Design the moving blade of a hand shear. Datum is its pivot, front to the left (negative), with the blade level. It swings from 10.6 degrees nose-up to 4.6 degrees nose-down.

- Pivot: a 28 mm bush, 12 mm long.
- Drive: a 15 mm bolt at (-310, +21), with links on both sides.
- Fixed blade: straight edge 60 mm below the pivot, from -328 to -28 mm.
- Guide face on one side; the fixed blade's cutting face is 12.7 mm from it. Keep a gap of 0.2 mm.
- Rod bush in the guide face, bore 13.5 mm: in line with (-61, 0) on the blade when open.
- Open stop: the hand lever's hub, 20 mm in radius, which turns about (-273, +103).
- Frame: it stands in the blade's plane from 12 mm in front of the pivot rearwards, up to 29 mm below the pivot. Heel and tail must clear it.

Loads: 42 kN at the rod; 42 kN on the edge, 115 mm from the pivot, in 6 mm bar; 19 kN further forward in 4 mm sheet. Oil and swarf. 2,000 a year.

The guide face and gap leave 12.5 mm of thickness. Edge and rod hole both cut steel, so the blade is O1 at 58 HRC. It is laser cut and drilled soft, hardened, then ground on faces, bores and edge.

The edge is an arc of 1,700 mm radius from (-19.5, -68) to (-331, -32). A straight edge between these points would close at only 2 degrees at the front, and 4 mm sheet would need about 57 kN. The arc keeps about 7 degrees there. A 5 degree relief lies behind it.

The back is 33 mm above the pivot, so the blade is about 95 mm deep where bar is cut. Between pivot and drive bolt, 42 kN gives about 160 MPa.

A 2 mm deep notch in the back fits the hub, so the open stop bears on a curved surface and not on a line. The rod hole is 13.5 mm. The nose is rounded about the drive bolt. The tip has a 9 mm radius, and the inside corner above the heel one of 5 mm.

The part in FreeCAD (millimetres):

```python
"""Upper blade. The cutting face is z = 0; the other face slides on the guide face and cuts rod."""

from math import acos, asin, atan2, cos, degrees, radians, sin, sqrt, tan

import FreeCAD as App
import Part
from FreeCAD import Vector

CRANK_PIVOT = Vector(55, 268, 0)
BLADE_PIVOT = Vector(328, 165, 0)
BLADE_T = 12.5
UPPER_BEVEL = 5
BACK_H, TAIL_R = 33, 30
NOTCH_H = 2  # the hand lever's hub lies in a notch of the back when the jaw is open
EYE_AT = Vector(-310, 21, 0)
ROD_AT = Vector(-61, 0, 0)
HEEL, TIP = Vector(-19.5, -68, 0), Vector(-331, -32, 0)  # the ends of the cutting edge
EDGE_R, TIP_R, HEEL_R = 1700, 9, 5
ROD_D = 13.5  # passes 13 mm rod
BLADE_JOURNAL_D = 25
BUSH_WALL = 1.5
PIN_D = 15
HUB_R = 20


def polar(length, angle):
    return Vector(length * cos(radians(angle)), length * sin(radians(angle)), 0)


def bearing(vector):
    return degrees(atan2(vector.y, vector.x)) % 360


def tangent(centre, radius, point, side):
    """Where a line from the point touches the circle; side is +1 or -1."""
    reach = point - centre
    return centre + polar(radius, bearing(reach) + side * degrees(acos(radius / reach.Length)))


UPPER_DROP = BLADE_T * tan(radians(UPPER_BEVEL))
CHORD = TIP - HEEL
EDGE_CENTRE = (HEEL + TIP) * 0.5 + polar(
    sqrt(EDGE_R**2 - (CHORD.Length / 2) ** 2), bearing(CHORD) - 90
)
SPAN = CRANK_PIVOT - BLADE_PIVOT
BLADE_TILT = bearing(SPAN) + degrees(asin((BACK_H - NOTCH_H + HUB_R) / SPAN.Length)) - 180
UPPER_HOLES = [
    (Vector(0, 0, 0), BLADE_JOURNAL_D + 2 * BUSH_WALL),
    (ROD_AT, ROD_D),
    (EYE_AT, PIN_D),
]

nose_r = BACK_H - EYE_AT.y
nose_top, nose_front = EYE_AT + Vector(0, nose_r, 0), tangent(EYE_AT, nose_r, TIP, -1)
tail = Vector(0, BACK_H - TAIL_R, 0)
tail_top = Vector(0, BACK_H, 0)
heel_top = tail + polar(TAIL_R, -degrees(acos(HEEL.x / TAIL_R)))
edge_middle = EDGE_CENTRE + polar(EDGE_R, bearing(CHORD) + 90)

outline = [
    Part.LineSegment(nose_top, tail_top),
    Part.Arc(tail_top, tail + Vector(TAIL_R, 0, 0), heel_top),
    Part.LineSegment(heel_top, HEEL),
    Part.Arc(HEEL, edge_middle, TIP),
    Part.LineSegment(TIP, nose_front),
    Part.Arc(nose_front, EYE_AT + polar(nose_r, 135), nose_top),
]
profile = Part.Wire([curve.toShape() for curve in outline])
blade = Part.Face(profile).extrude(Vector(0, 0, BLADE_T))

for corner, radius in [(TIP, TIP_R), (heel_top, HEEL_R)]:
    middle = corner + Vector(0, 0, BLADE_T / 2)
    edge = min(blade.Edges, key=lambda e: e.CenterOfMass.distanceToPoint(middle))
    blade = blade.makeFillet(radius, [edge])

hub_at = polar(SPAN.Length, bearing(SPAN) - BLADE_TILT)
blade = blade.cut(Part.makeCylinder(HUB_R, BLADE_T, hub_at))

bevel = Part.makeCone(EDGE_R, EDGE_R - UPPER_DROP, BLADE_T, EDGE_CENTRE)
blade = blade.common(bevel)

for place, d in UPPER_HOLES:
    blade = blade.cut(Part.makeCylinder(d / 2, BLADE_T, place))

result = blade
Part.show(result)
```
